On each side of a wire saw, one guide pulley runs on a fixed axle. Design that axle.

- Datum: the plane of the wire. The frame's machined pad lies 60 mm behind it, 44 mm across, with an M8 thread 22 mm deep in its middle.
- The pulley has a pair of sealed ball bearings, 12 mm bore and 16 mm wide together, centred on the datum. Their inner rings are 17 mm across; nothing fixed may touch the outer rings.
- A loose washer, 16 mm across and 4 mm thick, closes the front.
- The turning hub, 38 mm across, ends 10 mm behind the datum, the last 2 mm with a 24 mm hole.
- The wire, at 32 N, turns through 45°: 2 x 32 N x sin 22.5° = 24 N at the datum.
- Drops of water-based coolant fall here.
- The customer's fitter changes the pulley with hand tools. 60 a year.

The pulley has to come off with one screw, so the axle is a tube with an 8.4 mm hole, and a long M8 screw holds washer, bearings and post to the frame together. It is turned from 303 stainless, which stands the coolant.

The journal is 12 g6. The inner rings don't turn against the load, so a sliding fit is enough, and the fitter can draw the pulley off by hand. The journal ends 0.2 mm short of the bearings' front face. The washer therefore clamps the rings against the shoulder.

That shoulder is 16 mm across, so it touches only the inner ring and passes freely through the hub's 24 mm hole. The post widens to 24 mm only from 12 mm behind the datum, 2 mm clear of the hub.

At the foot the wire gives 24 N x 60 mm = 1.4 N m, far below what a tightened M8 holds on 24 mm.

CAD program (CadQuery, mm):

```python
"""Long post."""

import cadquery as cq

POSTS = {"Short post": 18, "Middle post": 34, "Long post": 60, "Lead post": 60}  # from its seat to the wire
POST_D = 24
POST_BORE = 8.4
PULLEY_BEARING = 8

long = POSTS["Long post"]
journal = 11.99  # 12 g6
undercut = journal - 0.6  # DIN 509 E
undercut_r = 0.6

result = (
    cq.Workplane("XZ")
    .moveTo(POST_BORE / 2, -long)
    .lineTo(POST_D / 2, -long)
    .lineTo(POST_D / 2, -13)
    .lineTo(16 / 2, -12)
    .lineTo(16 / 2, -PULLEY_BEARING)
    # the undercut, where the journal runs down to the bearing's shoulder
    .lineTo(undercut / 2 + undercut_r, -PULLEY_BEARING)
    .tangentArcPoint((undercut / 2, -PULLEY_BEARING + undercut_r), relative=False)
    .lineTo(undercut / 2, -PULLEY_BEARING + 1.4)
    .lineTo(journal / 2, -PULLEY_BEARING + 2.5)
    .lineTo(journal / 2, 7.3)
    .lineTo(11.4 / 2, 7.8)
    .lineTo(POST_BORE / 2, 7.8)
    .close()
    .revolve(360, (0, 0, 0), (0, 1, 0))
)
```
